- One spring has to serve two tools of a pocket cutlery set, a fork at the front and a cap lifter at the tail, and snap each open and shut.
- Datum: fork pivot; y toward the tail, x toward the spine. Cap lifter's pivot: (0, 94). A 2.5 mm rivet passes at (17.3, 58).
- The fork's flats lie 3.7 mm from its pivot, facing x; its corners reach 5.6 mm.
- The cap lifter's flats lie 3.2 mm from its pivot, facing 20° from x toward the front; its corners reach 3.8 mm.
- Hold the fork with about 0.25 N m. Opened, each tool butts against the spring's end: y = -4.5 for the fork, and 2 mm past the pivot for the cap lifter, which pushes with about 400 N. Folded, the cap lifter's kick lands on the spring's rear arm, on the line through (5.3, 87.5) and (9.5, 85.6).
- Keep clear of 4 mm stud heads at (4, 20.5) and (8.5, 68), which move 4 mm forward.
- Tools are 1.5 mm thick and need about 0.1 mm side play.
- Stay inside the supplied spine outline. Often wet.
- 100,000 a year.

A spring for each tool would need two anchors in a layer that has little room. One lever on the middle rivet does without them: when one tool turns, the other's tang holds the far arm.

It is blanked from 1.6 mm full-hard 301 strip, 0.1 mm thicker than the tools, which gives the side play. The strip is about 44 HRC as bought, so there is no quench to warp it. The single 2.6 mm hole is drilled, because a small punch would wear fast in metal this hard.

The arms are blanked bowed inward, 0.5 mm at the front and 0.55 mm at the rear, and are bent back when fitted. That preload gives about 70 N on the fork's flat, and 70 x 3.5 mm = 0.25 N m. The rear pad is turned 20° to meet the cap lifter's flat.

The weak spot is holding both tools half open at once. I estimate 1,100 MPa then, above the strip's guaranteed 965 MPa yield, so this needs a test.

CAD program (CadQuery, mm):

```python
"""Double spring."""

from math import cos, degrees, dist, radians, sin, tan
import cadquery as cq

SPRING_T = 1.6  # thicker than the tools by their side play
PIVOT = (0, 0)
TAIL = (0, 94)  # the cap lifter's pivot
MIDDLE = (17.3, 58)  # the springs' fulcrum
HOLE_D = 2.6
BELLY, SPINE, FRONT = -9.7, 11.6, -7
BODY = [(BELLY, FRONT, 9.5), (SPINE, FRONT, 9.5), (SPINE, 30, 75), (23.7, 62, 36), (15.7, 91, 22), (-3.5, 99, 6), (-7.7, 93, 5)]
GRIP_X = 3  # the belly is cut back so far for a grip on knife and cap lifter
GRIP = [(-6, 85, 5), (GRIP_X, 77, 12)]
LINER_BELLY = [(GRIP_X, 58, 30), (-7.5, 36, 30), (BELLY, 22, 30)]
FLAT = 3.7
SHOULDER = 4.5
LIFTER_FLAT = 3.2
LIFTER_SHOULDER = 2
LIFTER_LEAN = 20  # its tang lies square to the end of the handle
PRELOAD, REAR_PRELOAD = 0.5, 0.55  # as blanked, the arms bow in so far at pivot and tail; less the holes' play, that is 1 mm at the pad
SPRING_X = 7
OUTSIDE = 30  # beyond the spine
FRONT_ARM = [(OUTSIDE, -SHOULDER, 0), (FLAT, -SHOULDER, 0.5), (FLAT, SHOULDER, 1), (SPRING_X, 9, 3), (SPRING_X, 33, 70), (14.5, 63, 33)]
REAR_ARM = [(14.5, 83.5, 12), (3, 88.5, 2)]


def outline(corners):
    """A closed wire from corners, each rounded to its radius."""
    points = [cq.Vector(x, y, 0) for x, y, _ in corners]
    wire = cq.Workplane("XY")
    for i, (_, _, r) in enumerate(corners):
        corner = points[i]
        back = (points[i - 1] - corner).normalized()
        ahead = (points[(i + 1) % len(points)] - corner).normalized()
        half = back.getAngle(ahead) / 2
        start = corner + back * (r / tan(half))
        wire = wire.lineTo(start.x, start.y) if i else wire.moveTo(start.x, start.y)
        if r:
            middle = corner + (back + ahead).normalized() * (r / sin(half) - r)
            end = corner + ahead * (r / tan(half))
            wire = wire.threePointArc((middle.x, middle.y), (end.x, end.y))
    return wire.close()


def rotate(x, y, angle):
    a = radians(angle)
    return x * cos(a) - y * sin(a), x * sin(a) + y * cos(a)


def turned(corners, angle, to=PIVOT):
    points = [rotate(x, y, angle) for x, y, _ in corners]
    return [(x + to[0], y + to[1], c[2]) for (x, y), c in zip(points, corners)]


def bowed(x, y):
    """Where a point of a fitted spring lies before its arms are bent back over the middle rivet."""
    end, preload = (PIVOT, PRELOAD) if y < MIDDLE[1] else (TAIL, REAR_PRELOAD)
    angle = degrees(preload / dist(end, MIDDLE)) * (y - MIDDLE[1]) / abs(end[1] - MIDDLE[1])
    dx, dy = rotate(x - MIDDLE[0], y - MIDDLE[1], angle)
    return MIDDLE[0] + dx, MIDDLE[1] + dy


def spring_blank(rear, thickness):
    """The strip of the handle's spine that lies outside an inner edge, as blanked."""
    body, strip = (
        outline([(*bowed(x, y), r) for x, y, r in corners]).extrude(thickness)
        for corners in (BODY + GRIP + LINER_BELLY, FRONT_ARM + rear)
    )
    return body.intersect(strip)


def double_spring_blank(thickness):
    pad = [(LIFTER_FLAT, -3, 1), (LIFTER_FLAT, LIFTER_SHOULDER, 0.5), (OUTSIDE, LIFTER_SHOULDER, 0)]
    return spring_blank(REAR_ARM + turned(pad, -LIFTER_LEAN, TAIL), thickness)


holes = [MIDDLE]

result = (
    double_spring_blank(SPRING_T)
    .faces(">Z")
    .workplane(origin=(0, 0, 0))
    .pushPoints(holes)
    .hole(HOLE_D)
)
```
